In a motor's optical encoder, a circuit board with a light detector must be held at the right height over a turning glass disc. Heights are from the seat on the motor's rear bracket, rearward; angles are about the shaft.

- Seat: flat, in a recess 48.6 mm across and 2.7 mm deep, which centres the part. Two tapped M2 holes lie at a radius of 21.6 mm, at 60° and 240°.
- Disc: rear face at 10.7 mm. The detector hangs 2.0 mm below the board and needs a 0.8 mm gap to the disc.
- Board: 1.2 mm thick, with 2.2 mm screw holes at 20.5 mm radius, at 40°, 180° and 320°. Each M2 screw reaches 4.3 mm past it.
- A plastic ring, 36.4 mm outside, is bonded inside. Its 15.75 mm key points outward at 0°, where a flat lead also leaves.
- The cover leaves 50 mm across.
- Around 80 °C; 60,000 a year.

What counts is one height: 10.7 + 0.8 + 2.0 = 13.5 mm from seat to board. The part is die-cast in A380, and its base and three posts are then faced to that height. As a metal part it keeps the height at 80 °C better than a moulding would.

It is a ring with a 36.7 mm bore, which leaves 0.15 mm a side for adhesive. Its outside is milled to 48.57 mm over the first 3 mm, so it enters the recess with 0.03 mm of play and centres the optics.

A 16 mm gap at 0° makes it a C. The gap lets the lead out, and its sides clock the plastic ring by its key.

The ring is 5.7 mm high, 9.2 mm in one sector, and only 2.7 mm at the two fixing screws, so that short M2 screws reach the bracket. The posts are 3.8 mm across at the foot, with draft, and tapped M2 to 5 mm, more than the screws' reach. A 4 mm foot would overhang the drafted bore's edge by 0.07 mm, an undercut that the die can't release; at 3.8 mm it clears the edge by 0.03 mm.

CAD program (build123d, mm):

```python
"""Encoder carrier.

z runs forward along the shaft from the motor's flange face: the seat is at z = -56.3, and heights from it count toward -z.
"""

from functools import cache
from math import cos, radians, sin, tan
from build123d import *

SIDE = 60
Z_END = -80
DRAFT = 1
CORE_DRAFT = 3
STOCK = 0.5
SPIGOT_PLAY = 0.03
CLEAR = {1.6: 1.9, 2: 2.4, 3: 3.4}
PITCH = {1.6: 0.35, 2: 0.4, 3: 0.5}
SPRING_WASHER_T = 0.5
SEAT_D, Z_SEAT = 48.6, -56.3
CARRIER_D, CARRIER_BORE, CARRIER_GAP, Z_CARRIER_TOP, Z_CARRIER_EAR = 49.4, 36.7, 16, -62, -59
CARRIER_PILOT_D, CARRIER_PILOT_H = SEAT_D - SPIGOT_PLAY, 3
CARRIER_RISE, Z_CARRIER_RISE, GRIP_R, GRIP_ANGLES, GRIP_HOLE = (140, 222), -65.5, 21.4, (150, 330), (2, 3)
CARRIER_SCREW_R = 21.6
CARRIER_SCREW_ANGLES = (60, 240)
POST_R, POST_D, POST_ANGLES, BOARD_SCREW_LENGTH = 20.5, 3.8, (40, 180, 320), 6  # the posts' feet clear the drafted bore's edge
DISC_T = 1
Z_DISC = -66
BOARD_T = 1.2
DETECTOR, OPTICAL_GAP = (5, 8, 2), 0.8  # the light is collimated; the pieces' tolerances and the shaft's end play leave 0.25 of the gap at least
Z_BOARD = Z_DISC - DISC_T - OPTICAL_GAP - DETECTOR[2]
STANDING, HANGING = (Align.CENTER, Align.CENTER, Align.MIN), (Align.CENTER, Align.CENTER, Align.MAX)


def slope(height, angle=DRAFT):
    return abs(height) * tan(radians(angle))


def polar(radius, angle):
    return radius * cos(radians(angle)), radius * sin(radians(angle))


def level(z):
    return Plane.XY.offset(z)


CARRIER_SPOTS = [polar(CARRIER_SCREW_R, a) for a in CARRIER_SCREW_ANGLES]
POST_SPOTS = [polar(POST_R, a) for a in POST_ANGLES]
GRIP_SPOTS = [polar(GRIP_R, a) for a in GRIP_ANGLES]
POST_THREAD = BOARD_SCREW_LENGTH - SPRING_WASHER_T - BOARD_T + 0.7


def half_section(*points):
    """A half section through the axis, from (radius, z) corners."""
    with BuildSketch(Plane.XZ) as section:
        Polygon(*points, align=None)
    return section.sketch


def sector(z, inner, outer, angles):
    """Part of a ring, between two angles."""
    first, last = angles
    with BuildSketch(level(z)) as plan:
        Circle(outer)
        Circle(inner, mode=Mode.SUBTRACT)
        Polygon((0, 0), *[polar(2 * outer, a) for a in (first, (first + last) / 2, last)], align=None, mode=Mode.INTERSECT)
    return plan.sketch


def drilled_depth(size, thread):
    """How deep the tap drill's full diameter goes."""
    return thread + 1.5 * PITCH[size] + 0.05


@cache
def tapped_hole(size, thread):
    """A blind tapped hole that goes down from z = 0."""
    core, depth = (size - PITCH[size]) / 2, drilled_depth(size, thread)
    with BuildPart() as hole:
        revolve(half_section((0, 0), (size / 2, 0), (size / 2, -thread), (core, -thread), (core, -depth), (0, -depth - slope(core, 20))))
    return hole.part


def from_behind(z, spots):
    return [Pos(x, y, z) * Rot(180, 0, 0) for x, y in spots]


def plain_ring(outside, bore, height):
    with BuildPart() as ring:
        Cylinder(outside / 2, height, align=STANDING)
        Hole(bore / 2)
    return ring.part


@cache
def carrier_casting():
    """The encoder carrier as it leaves the die."""
    base, top = Z_SEAT + STOCK, Z_BOARD - STOCK
    outer, inner = CARRIER_D / 2, CARRIER_BORE / 2
    with BuildPart() as casting:
        revolve(half_section((inner, base), (outer, base), (outer - slope(base - Z_CARRIER_TOP, 2), Z_CARRIER_TOP), (inner + slope(base - Z_CARRIER_TOP, 2), Z_CARRIER_TOP)))
        with BuildSketch(level(Z_CARRIER_TOP)):
            with Locations((POST_R, 0)):
                Rectangle(14, CARRIER_GAP + 2 * slope(base - Z_CARRIER_TOP, CORE_DRAFT))
        extrude(amount=base - Z_CARRIER_TOP, taper=CORE_DRAFT, mode=Mode.SUBTRACT)
        with BuildSketch(level(Z_CARRIER_TOP)):
            with PolarLocations(CARRIER_SCREW_R, 2, CARRIER_SCREW_ANGLES[0]):
                Rectangle(10, 6)
        extrude(amount=Z_CARRIER_EAR - Z_CARRIER_TOP, taper=2 * CORE_DRAFT, mode=Mode.SUBTRACT)
        extrude(sector(Z_CARRIER_TOP, inner + 0.3, outer - 0.3, CARRIER_RISE), amount=Z_CARRIER_RISE - Z_CARRIER_TOP, taper=CORE_DRAFT)
        with Locations(*[(x, y, Z_CARRIER_TOP) for x, y in POST_SPOTS]):
            Cone(POST_D / 2 - slope(top - Z_CARRIER_TOP), POST_D / 2, Z_CARRIER_TOP - top, align=HANGING)
    return casting.part


GRIP_TOPS = [(*spot, z) for spot, z in zip(GRIP_SPOTS, (Z_CARRIER_RISE, Z_CARRIER_TOP))]

with BuildPart() as carrier:
    add(carrier_casting())
    split(bisect_by=level(Z_SEAT), keep=Keep.BOTTOM)
    split(bisect_by=level(Z_BOARD), keep=Keep.TOP)
    with Locations((0, 0, Z_SEAT - CARRIER_PILOT_H)):
        add(plain_ring(SIDE, CARRIER_PILOT_D, CARRIER_PILOT_H), mode=Mode.SUBTRACT)
    with Locations(*GRIP_TOPS):
        Hole(GRIP_HOLE[0] / 2, depth=GRIP_HOLE[1])
    with Locations(*CARRIER_SPOTS):
        Hole(CLEAR[2] / 2, depth=-Z_END)
    with Locations(*from_behind(Z_BOARD, POST_SPOTS)):
        add(tapped_hole(2, POST_THREAD), mode=Mode.SUBTRACT)

result = carrier.part
```
